This plate sits on the roots of a quadcopter's four arms and clamps them to the floor plate. It also carries the circuit boards. 2,000 a year.

Datum: plate centre, x right, y forward.
- Outer arm screws, M3 from above: (±31.25, ±28.3).
- Screws into 5 mm posts standing on the plate, M3 from below: (±15.25, ±25).
- Board screws, M3 from below: (±15.25, ±15.25). They must go on clamping the arms when the boards are off.
- Motors at (±111.5, ±95) each lift 21 N. An arm root ends 26 mm inboard of its outer screw, which is 104 mm from the motor.
- A power board with open solder joints lies 4 mm above.
- A receiver on the floor has its aerial plug at (6, −32.7), to be reached from above.
- Every gram counts.

The plate must clamp four arms, stay light and not conduct under live solder joints. I rout it from 2 mm phenolic laminate, about half the weight of aluminium.

The worst pull is at an outer arm screw: 21 × (104 + 26)/26 = 105 N. Under an M3 button head that is about 6 MPa on the laminate.

The outline follows the load: four lobes over the arm roots and a narrow waist between them. At least 3.5 mm of plate remains round every hole. The front and rear edges run in to y = ±23 on the centreline, which leaves the aerial plug open from above. Both halves are alike, so the plate fits either way round.

The outer screws and post screws have 3.2 mm clearance holes. The four board holes are 4.2 mm, for press nuts: each board screw tightens there first and keeps the clamp when the boards come off. A cross-shaped window removes material from the middle, where no screw pulls.

The model, in build123d:

```python
"""Middle plate."""

import math
from build123d import *

MIDDLE_T = 2
M3_CLEAR = 3.2
PRESS_NUT_HOLE = 4.2
STACK = 30.5  # flight stack pattern, M3
STACK_AT = (STACK / 2, STACK / 2)
STANDOFF_AT = (STACK / 2, 25)
ARM_SCREW_AT = (31.25, 28.3)
CORNERS = [(-1, 1), (1, 1), (1, -1), (-1, -1)]  # front left, front right, rear right, rear left
LOBE = [(34.5, 36.7, 6), (39.6, 28.7, 6), (16.6, 8.6, 3)]
MIDDLE_OUTLINE = [(0, 22.7, 2), (24.5, 36.7, 6), *LOBE]  # one quarter
WINDOW_R = 0.8
CROSS = [(0, 3.5, 1), (7.7, 8, WINDOW_R), (7.7, 3.1, WINDOW_R), (3.4, 0, 1)]  # one quarter


def rounded(corners, plane=Plane.XY):
    """A face from (x, y, corner radius) points."""
    bends = []
    for (ax, ay, _), (x, y, r), (bx, by, _) in zip(corners[-1:] + corners, corners, corners[1:] + corners[:1]):
        corner = Vector(x, y)
        back, ahead = (Vector(ax, ay) - corner).normalized(), (Vector(bx, by) - corner).normalized()
        half = math.acos(max(-1, back.dot(ahead))) / 2
        leg = r / math.tan(half)
        bends.append((corner + back * leg, r and corner + (back + ahead).normalized() * (r / math.sin(half) - r), corner + ahead * leg))
    edges = []
    for (start, middle, end), (following, _, _) in zip(bends, bends[1:] + bends[:1]):
        if (end - start).length > 1e-6:
            edges.append(Edge.make_three_point_arc(start, middle, end))
        edges.append(Edge.make_line(end, following))
    face = Face(Wire(edges))
    return plane * (face if face.normal_at().Z > 0 else -face)


def across(half):
    """The right half, and its mirror image."""
    return half + [(-x, y, r) for x, y, r in half[::-1] if x]


def along(half):
    """The front half, and its mirror image."""
    return half + [(x, -y, r) for x, y, r in half[::-1] if y]


def four(at, y0=0):
    return [(sx * at[0], y0 + sy * at[1]) for sx, sy in CORNERS]


def cross(y0=0):
    return rounded([(x, y + y0, r) for x, y, r in across(along(CROSS))])


with BuildPart() as plate:
    with BuildSketch():
        add(rounded(across(along(MIDDLE_OUTLINE))))
        add(cross(), mode=Mode.SUBTRACT)
    extrude(amount=MIDDLE_T)
    with Locations(*four(STANDOFF_AT), *four(ARM_SCREW_AT)):
        Hole(M3_CLEAR / 2)
    with Locations(*four(STACK_AT)):
        Hole(PRESS_NUT_HOLE / 2)

result = plate.part
```
